Each small roller of a mecanum wheel needs a hard core that spins freely on a fixed 2 mm steel pin. A soft tread will be moulded round it, 26 mm long, 11.7 mm across in the middle and 8.9 mm at its ends; the mould has to hold the core outside the tread. The wheel's lugs face each other 15.1 mm either side of the roller's middle, and the core must never jam between them, whatever the room's humidity. The car presses down with up to 4.4 N on one roller, and a stalled wheel pushes it endwise against a lug with 3.4 N. There is no grease. A car has 36 of them, so 180,000 are needed a year.

Running dry on steel points to nylon, and 180,000 a year to moulding. I use PA6, parted along the axis, with a pin from each end for the bore.

Nylon swells with the damp in the air. At 50 % humidity the core grows by about 0.8 % × 29.5 = 0.24 mm, and in a room that stays at 80 % by about 1.5 % × 29.5 = 0.44 mm. The lugs are 30.2 mm apart, so I make the core 29.5 mm long. Even in the damp room, the other 0.26 mm takes the scatter of the mouldings. Soaked through, as after weeks in water, the core would grow by some 2.7 %, or 0.8 mm, and jam.

The bore is 2.2 mm, 0.2 more than the pin. Under the tread the body is 6 mm across, which leaves 2.85 mm of soft material in the middle. A 7.6 mm collar at each end stops the tread from creeping off, and gives the second mould something to grip. Each collar has a shallow groove.

Beyond the collars the ends narrow to 4.2 mm. The endwise push then rubs close to the pin, where it brakes the roller least.

CAD program (build123d, mm):

```python
"""Roller core."""

from build123d import *

TREAD_HALF = 13
CORE_D, CORE_BORE, COLLAR_D, COLLAR_T, NECK_D = 6, 2.2, 7.6, 1.2, 4.2
ROLLER_END_PLAY = 0.7  # between the lugs, as moulded: the nylon core grows in room air
COLLAR_GROOVE = (0.3, 0.5, 0.3)  # from the tread, wide, deep
ROLLER_PIN_CHAMFER = 0.2
LUG_IN = 15.1


def profile(points, plane=Plane.XZ):
    with BuildSketch(plane) as sketch:
        with BuildLine():
            Polyline(*points, close=True)
        make_face()
    return sketch.sketch


end, collar = LUG_IN - ROLLER_END_PLAY / 2, TREAD_HALF + COLLAR_T
land, wide, deep = COLLAR_GROOVE
groove = [(COLLAR_D / 2 - deep * (k == 1), TREAD_HALF + land + wide * k / 2) for k in range(3)]
half = [(CORE_D / 2, TREAD_HALF), (COLLAR_D / 2, TREAD_HALF), *groove, (COLLAR_D / 2, collar), (NECK_D / 2, collar), (NECK_D / 2, end),
        (CORE_BORE / 2 + ROLLER_PIN_CHAMFER, end), (CORE_BORE / 2, end - ROLLER_PIN_CHAMFER)]
with BuildPart() as core:
    revolve(profile(half + [(r, -z) for r, z in half[::-1]]), Axis.Z)

result = core.part
```
